A diesel engine stands on four rubber mounts, each on a steel shelf welded to the side wall of the vehicle's tub. Please design the support below one shelf.

Take the corner between the wall's inner face and the shelf's underside as the datum. The shelf is 12 thick, 130 wide along the wall, and reaches 165 out from it. The mount's M16 bolt comes up through the shelf 100 from the wall, in the middle of the width; its head is 24 across flats and needs a socket. The wall is 10 thick and continues well below the shelf.

A mount carries up to 3 kN at rest; count on 6 kN over kerbs. The tub may be flooded with silty water. We need 160 supports a year, four for each of 40 vehicles.

At 6 kN, 100 mm from the wall, the shelf's root sees 600 N m. Alone, the shelf (130 × 12² / 6 = 3,120 mm³) would run at 192 MPa and spring under the engine. An 8 mm web, 60 deep at the wall, makes a T-section with it of about 11,000 mm³ and brings the stress down to 54 MPa.

The web is a flat piece laser-cut from S355 and needs no bending. It runs 150 mm out, past the bolt and 15 short of the shelf's edge. Its sloping side follows the moment, which falls to nothing toward the load. The inner corner is cut off by 10 × 10 mm. Left square, it would sit on the fillet weld between shelf and wall, and a weld with 7 mm legs would hold the web 3.5 mm off both. The cut leaves 50 mm of web at the wall. It takes steel only near the T-section's neutral axis, so the 54 MPa stand.

Both tips end in 10 mm lands instead of points, so that the fillet weld has metal to end on. One web is enough. Its middle is set 45 mm to one side of the bolt's, which leaves the head free for a socket. The load then also twists the shelf, with 6 kN × 45 mm = 270 N m. At a torsion constant of (130 × 12³ + 50 × 8³) / 3 = 83,000 mm⁴ that is 39 MPa of shear in the 12 mm shelf. Together with the 54 MPa of bending it makes about 86 MPa, well below the 235 MPa at which even S235 yields.

The part in CadQuery (millimetres):

```python
"""Shelf gusset. The origin is the corner between wall and shelf; x runs out from the wall, y down it, and z through the web's thickness."""

import cadquery as cq

FRAME_T = 8

reach = 150
height = 60
thickness = FRAME_T
land = 10
snipe = 10  # clears the fillet weld between shelf and wall

piece = (
    cq.Workplane("XY")
    .polyline([(snipe, 0), (reach, 0), (reach, land), (land, height), (0, height), (0, snipe)])
    .close()
    .extrude(thickness)
)

result = piece
```
